- One of two fingers with which a robot's gripper holds machined blanks, 5 to 30 mm wide and up to 2 kg.
- It bolts to a slide that stands 12 mm out of the gripper, 22 mm wide and 10 mm thick. Take the slide's outer face as x = 0 and the gripper's end as z = 0.
- In that face are two M3 threads, 8 mm deep, at y = ±6, z = 6.
- Each slide travels 19 mm. When shut, its outer face is 10.3 mm from the gripper's middle plane, where the two fingers should almost meet.
- The gripper's end must not be rubbed.
- Gripping force is 140 N, anywhere along the finger.
- Coolant and chips; 8,000 a year.

The gripping face has to reach the middle plane although the screws sit on the slide's outer face. So the jaw is an L: a 9 mm back lies on the slide, and beyond the slide's end it thickens to 16 mm. A toothed steel plate, 3 mm thick, lies on its inner face and brings the grip to x = −10, which leaves 0.6 mm between shut jaws and 38.6 mm between open ones.

The step also hooks over the slide's end and sets the height. The jaw starts at z = 1, clear of the gripper, and ends at 43; the plate grips over 30 mm of that. It is 28 mm wide.

With 140 N at the tip, the back bends most at the screw holes, where its section modulus is about 235 mm³: 140 × 37 / 235 = 22 MPa. Each screw pulls with 140 × 42 / 5 / 2 = 590 N, which an M3 holds. Heads are sunk 3 mm.

Plain gripping faces would fall short. Wet with coolant, their friction is only about 0.1, so two jaws would hold 2 × 0.1 × 140 = 28 N. A blank of 2 kg weighs 20 N, and a robot that moves it needs at least twice that, 39 N: plain jaws are good for 1.4 kg. So each jaw carries a plate of hardened steel with sharp pyramid teeth, 0.75 mm high. On a wet machined face their friction is about 0.2, and two jaws hold 2 × 0.2 × 140 = 56 N, enough for 2.8 kg. That friction varies with the blank's hardness and finish, so a wet blank must still stand a pull of 40 N without slipping. The teeth leave small marks on it.

The plate is a piece of its own, 28 × 30 × 3 mm over the tips, with 4 mm corners. Two countersunk M3 × 8 screws hold it, their heads below the teeth. It takes the jaw's full width, since a rim as high as the tips would keep them from biting, and it stays 0.5 mm clear of the slide's end, so that the step alone sets the height.

The jaw itself is milled from 6061-T6 flat bar and coated black.

The model, in FreeCAD:

```python
"""Jaw. Its back lies on the outer face of a slide (x = 0), and its step hooks over the slide's end."""

import FreeCAD as App
import Part
from FreeCAD import Vector

CLEARANCE = {3: 3.4, 4: 4.5, 5: 5.5, 6: 6.6, 8: 8.5, 16: 17.5}
HEAD = {3: 5.5, 4: 7, 5: 8.5, 6: 10, 8: 13, 16: 24}
HEAD_PLAY = 0.5
SLIDE_BLOCK = (10, 22, 12)
JAW_W, JAW_L, JAW_BACK, JAW_SCREW_PITCH, JAW_CORNER = 28, 42, 9, 12, 4
GRIP_T, GRIP_SCREW_PITCH, GRIP_THREAD = 3, 16, 8  # for the toothed steel plate on the inner face, a piece of its own


def jaw_screws():
    return [(side * JAW_SCREW_PITCH / 2, SLIDE_BLOCK[2] / 2) for side in (-1, 1)]


def grip_screws():
    """As (z, y), halfway up the inner face."""
    return [((SLIDE_BLOCK[2] + 1 + JAW_L) / 2, side * GRIP_SCREW_PITCH / 2) for side in (-1, 1)]


X = Vector(1, 0, 0)
inner = GRIP_T - SLIDE_BLOCK[0]

part = Part.makeBox(JAW_BACK - inner, JAW_W, JAW_L, Vector(inner, -JAW_W / 2, 1))
part = part.makeFillet(JAW_CORNER, [e for e in part.Edges if e.BoundBox.XLength > 1])

cuts = [Part.makeBox(*SLIDE_BLOCK[:1], JAW_W, SLIDE_BLOCK[2], Vector(-SLIDE_BLOCK[0], -JAW_W / 2, 0))]
for y, z in jaw_screws():
    cuts.append(Part.makeCylinder(CLEARANCE[3] / 2, JAW_BACK, Vector(0, y, z), X))
    cuts.append(Part.makeCylinder((HEAD[3] + HEAD_PLAY) / 2, 3, Vector(JAW_BACK - 3, y, z), X))
for z, y in grip_screws():
    cuts.append(Part.makeCylinder(1.5, GRIP_THREAD, Vector(inner, y, z), X))  # M3

for c in cuts:
    part = part.cut(c)

result = part.removeSplitter()
Part.show(result)
```
